720 a year, six per machine: a holder that backs the edge of a display's cover glass, so that the glass doesn't depend on adhesive tape.

Measure x from the middle of the display and y backward from the front frame's outer face. The pane's edge is at x 252 and its back at y 8. Between your part and the pane goes a rubber pad, 2 mm thick and squeezed to 1.7. The frame's side wall has its inner face at x 282, and an inside corner of 40 mm radius joins it to the front. On that wall stand two M4 studs, 10 mm long, at y 61 and 36 mm apart in height. Each has a weld collar at its foot, 6 mm across and 0.8 mm high.

The display module begins at y 14 and reaches out to x 248. The window's clear view ends at x 234.

The pane weighs 3.6 kg. A visitor who leans on its edge may put 150 N on one holder. The glass must come out for replacement.

The task is to get from the side wall to the edge of the glass, past the frame's rounded corner and in front of the display.

One strip of 2 mm 5052, laser cut and bent twice, does it. One leg lies on the side wall. The middle runs at 60 degrees across the corner, and the tip turns parallel to the glass. The tip laps the pane by 6 mm and stays out of the window. Its face is at y 9.7, which leaves room for the squeezed pad, and its back at y 11.7, which is 2.3 mm before the display.

At 60 mm high, less its two slots, the clip carries 150 N at 150 x 33 / 31.2 = 159 MPa; 5052-H32 yields at 193. The slots are 6.6 mm high, to pass the 6 mm collars of the M4 studs, and 8 mm long from front to back. Round holes of 6.6 mm would let the fitter slide the clip only 0.3 mm each way, and the pad's squeeze gives another 0.3. One degree of error in the bend at the wall moves the tip by 33 x tan 1° = 0.6 mm and would use up both, before frame, tape and glass add their own errors; the pad might then miss the glass. The slots give 1 mm each way. The fitter slides the clip until the pad bears, and tightens the nuts to 0.8 N m. They are flange nuts, 10 mm across, as plain M4 nuts, 7 mm across flats, would hardly span the slots. The slots run the way a visitor pushes, so the nuts' grip has to hold the clip: each stud pulls with about 0.8 / (0.2 x 0.004) = 1000 N, and at a friction of 0.15 the two hold 2 x 1000 x 0.15 = 300 N, twice the 150. The clip is tumbled and left bare, as nobody sees it.

CAD program (build123d, mm):

```python
"""Glass clip. Held by nuts on the studs of the frame's side wall; it reaches across the corner and backs the edge of the glass. z = 0 is the middle of its height."""

import math
from build123d import *

SHEET_T, SHEET_R = 2, 2  # aluminium sheet of clip and frame: thickness, inner bend radius
CLEAR = {3: 3.4, 4: 4.5, 5: 5.5, 6: 6.6}  # clearance holes
FRAME_X = 284
GASKET_T = 3
GLASS_T = 3
GLASS_W = 504
GLASS_BACK = SHEET_T + GASKET_T + GLASS_T
CLIP_L = 60
CLIP_LAP = 6
CLIP_SLOPE = 60
CLIP_KNEE = 261
CLIP_END = 72
CLIP_PAD_FITTED = 1.7
STUD_Y = 61
STUD_PITCH = 36
SLOT_L = 8  # lets the clip slide 1 mm each way round the studs' 6 mm collars
POST_OUT = FRAME_X - SHEET_T
SIDES = (1, -1)  # upper and lower stud
UP = (0, 0, 1)


def at(x, y, z, axis=UP):
    """A place whose z runs along axis."""
    return Plane((x, y, z), x_dir=(0, 1, 0) if axis[0] else (1, 0, 0), z_dir=axis).location


def across(s):
    return (s, 0, 0)


CLIP_SLOTS = [at(POST_OUT, STUD_Y, s * STUD_PITCH / 2, across(-1)) for s in SIDES]


def slots(places, length, width, depth=10):
    """A slot at each place, lengthwise along its x, so deep to both sides."""
    for place in places:
        with BuildSketch(Plane(place)) as sketch:
            SlotOverall(length, width)
        extrude(sketch.sketch, depth, both=True, mode=Mode.SUBTRACT)


def folded(plane, points, t, r):
    """Section of a sheet whose one face runs through points; the metal lies to their left, and r is the inner radius."""
    points = [Vector(p) for p in points]
    ways = [(b - a).normalized() for a, b in zip(points, points[1:])]
    lefts = [Vector(-w.Y, w.X) for w in ways]
    other = [p + (a + b) * t / (1 + a.dot(b)) for p, a, b in zip(points, [lefts[0], *lefts], [*lefts, lefts[-1]])]
    outer = [a.cross(b).Z > 0 for a, b in zip(ways, ways[1:])]
    radii = r if isinstance(r, list) else [r] * len(outer)
    with BuildSketch(plane) as sketch:
        with BuildLine():
            FilletPolyline(*points, radius=[r + t * o for r, o in zip(radii, outer)])
            FilletPolyline(*other, radius=[r + t * (not o) for r, o in zip(radii, outer)])
            Line(points[0], other[0])
            Line(points[-1], other[-1])
        make_face()
    return sketch.sketch


CLIP_TIP, CLIP_FACE = GLASS_W / 2 - CLIP_LAP, GLASS_BACK + CLIP_PAD_FITTED

heel = CLIP_FACE + (POST_OUT - CLIP_KNEE) * math.tan(math.radians(CLIP_SLOPE))
with BuildPart() as p:
    extrude(folded(Plane.XY, [(CLIP_TIP, CLIP_FACE), (CLIP_KNEE, CLIP_FACE), (POST_OUT, heel), (POST_OUT, CLIP_END)], SHEET_T, SHEET_R), CLIP_L / 2, both=True)
    slots(CLIP_SLOTS, SLOT_L, CLEAR[6], 5)

result = p.part
```
